To change the height of a thigh restraint, the user pulls a sprung pin out by 12 mm with a few fingers, against an estimated 30 N. Design the piece that the fingers hold. The pin ends in an M8 thread, 14 mm long. At rest the knob starts 1 mm in front of a hexagon, 19 mm across its flats, and nothing limits it further out. It should be easy to spot on a black machine and stand up to sweaty hands. 300 a year.

Fingers need something to hook behind, since a plain cylinder slips when it is damp. The knob has a 30 mm head, 17 mm long, on a 20 mm neck. The neck is 19 mm long, which gives the fingers room between the head and the hexagon. The head's edges are bevelled so that 30 N doesn't bite.

It is turned from aluminium 6061 bar: at this number a mould wouldn't pay, and the load is tiny. A 10 µm anodised layer leaves it bright against black and resists sweat. The M8 hole is blind, so the front stays closed, and 18 mm deep, so the 14 mm thread doesn't touch the bottom.

The model, in CadQuery:

```python
"""Knob."""

import cadquery as cq

KNOB_D, KNOB_HEAD, KNOB_NECK_D, KNOB_LENGTH = 30, 17, 20, 36
PIN_STEM = 8
PIN_THREAD = 14


def turned(outside):
    points = [(0, outside[0][1]), *[(d / 2, z) for d, z in outside], (0, outside[-1][1])]
    return cq.Workplane("XZ").polyline(points).close().revolve(360, (0, 0, 0), (0, 1, 0))


KNOB = [(KNOB_NECK_D - 2, 0), (KNOB_NECK_D, 1), (KNOB_NECK_D, KNOB_LENGTH - KNOB_HEAD), (KNOB_D - 4, KNOB_LENGTH - KNOB_HEAD),
        (KNOB_D, KNOB_LENGTH - KNOB_HEAD + 2), (KNOB_D, KNOB_LENGTH - 3), (KNOB_D - 6, KNOB_LENGTH)]
KNOB_HOLE = PIN_THREAD + 4

result = turned(KNOB).cut(cq.Workplane("XY").circle(PIN_STEM / 2).extrude(KNOB_HOLE))
```
